A toy's eye glows in two colours from lamps set well back behind it. The part wanted here gathers their light and holds the eye's window in place. One design serves both eyes, 200,000 a year.

Datum: the eye's centre, with z along the head's forward direction. The eye is a 33 mm circle whose own axis leans 40° from z, outward and slightly up. From inside the face come a clear lens and then a diffuser; the diffuser's back lies 3.8 mm behind the centre, along the eye's axis. Seen along z, the diffuser reaches 1.5 mm beyond the eye's outline all round. A step on its back, 0.7 mm high and 0.6 mm inside that outline, enters this part and centres the diffuser in it. The lens is glued into the face; the diffuser is loose until this part presses it against the lens.

The lamp board, 12 mm wide, lies flat at z −19, square to z, with the lamps in its middle. It has two screw holes, 22 mm to either side of the centre, square to the eye's lean. There the face has bosses for 2.3 mm tapping screws, which end at z −17.6. The lamps draw no more than 25 mA each, so heat is no concern.

The window is slanted and the lamp board is square to the head, so the part is a tube cut off at 40°: shallow on the outer side, deep toward the nose. I mould it in white ABS, which reflects by itself and needs no coating.

Seen along the head it is an oval that follows the eye's outline, with a wall of 1.2 mm at the least, thicker toward the floor for draft. The slanted rim ends at the diffuser's back, where it is to press diffuser and lens into the face, all round. Ears that filled the space up to the bosses would meet them at the same moment, and a rim moulded 0.1 mm short would leave the diffuser loose. So the ears stop 0.2 mm short of the bosses; the screws bend them into that gap, and that presses the rim home. Along the eye's axis the gap is worth 0.15 mm (0.2 × cos 40°), so a rim 0.1 mm short still presses.

At the floor two ears, 1.2 mm thick, lie in the 1.4 mm between board and bosses, with 2.6 mm holes 44 mm apart. The same two screws hold board, cup and diffuser, which saves two screws an eye. A window of 10 by 20 mm in the floor lets the light in. The part is symmetrical about the plane of its slant, so it fits the other eye when it is turned about z.

The part in CadQuery (millimetres):

```python
"""Eye cup."""

import math
import cadquery as cq

THIN_WALL = 1.4
CORNER = 0.7
CLEAR_D = 2.6
RIB = 1.2
EYE_SLANT = 40
EYE_R = 16.5
DIFFUSER_BACK = -3.8
CUP_FLOOR, CUP_EARS, CUP_WINDOW = -19, 22, (10, 20)


def cup_body(wall, top):
    a, b = EYE_R * math.cos(math.radians(EYE_SLANT)) + RIB - wall, EYE_R + RIB - wall
    foot = -0.3 if wall else 0.3
    floor = CUP_FLOOR + wall
    return (
        cq.Workplane("XY", origin=(0, 0, floor))
        .ellipse(a + foot, b + foot)
        .workplane(offset=top - floor)
        .ellipse(a, b)
        .loft(ruled=True)
        .faces("<Z")
        .edges()
        .fillet(CORNER if wall else RIB / 2)
    )


ears = (
    cq.Workplane("XY", origin=(0, 0, CUP_FLOOR))
    .slot2D(2 * CUP_EARS + 6.5, 6.5, 90)
    .pushPoints([(0, CUP_EARS), (0, -CUP_EARS)])
    .circle(CLEAR_D / 2)
    .extrude(THIN_WALL - 0.2)  # the ears stop short of the face's bosses, so that the screws press the rim home
)

# Z along the eye's own axis
eye_cut = (
    cq.Workplane("XY", origin=(0, 0, DIFFUSER_BACK))
    .rect(80, 80)
    .extrude(30 - DIFFUSER_BACK)
    .rotate((0, 0, 0), (0, 1, 0), EYE_SLANT)
)

# the window for the lamps
window = (
    cq.Workplane("XY", origin=(0, 0, CUP_FLOOR))
    .rect(*CUP_WINDOW)
    .extrude(THIN_WALL)
    .edges("|Z")
    .fillet(2)
)

result = cup_body(0, 10).union(ears).cut(cup_body(RIB, 10)).cut(eye_cut).cut(window)
```
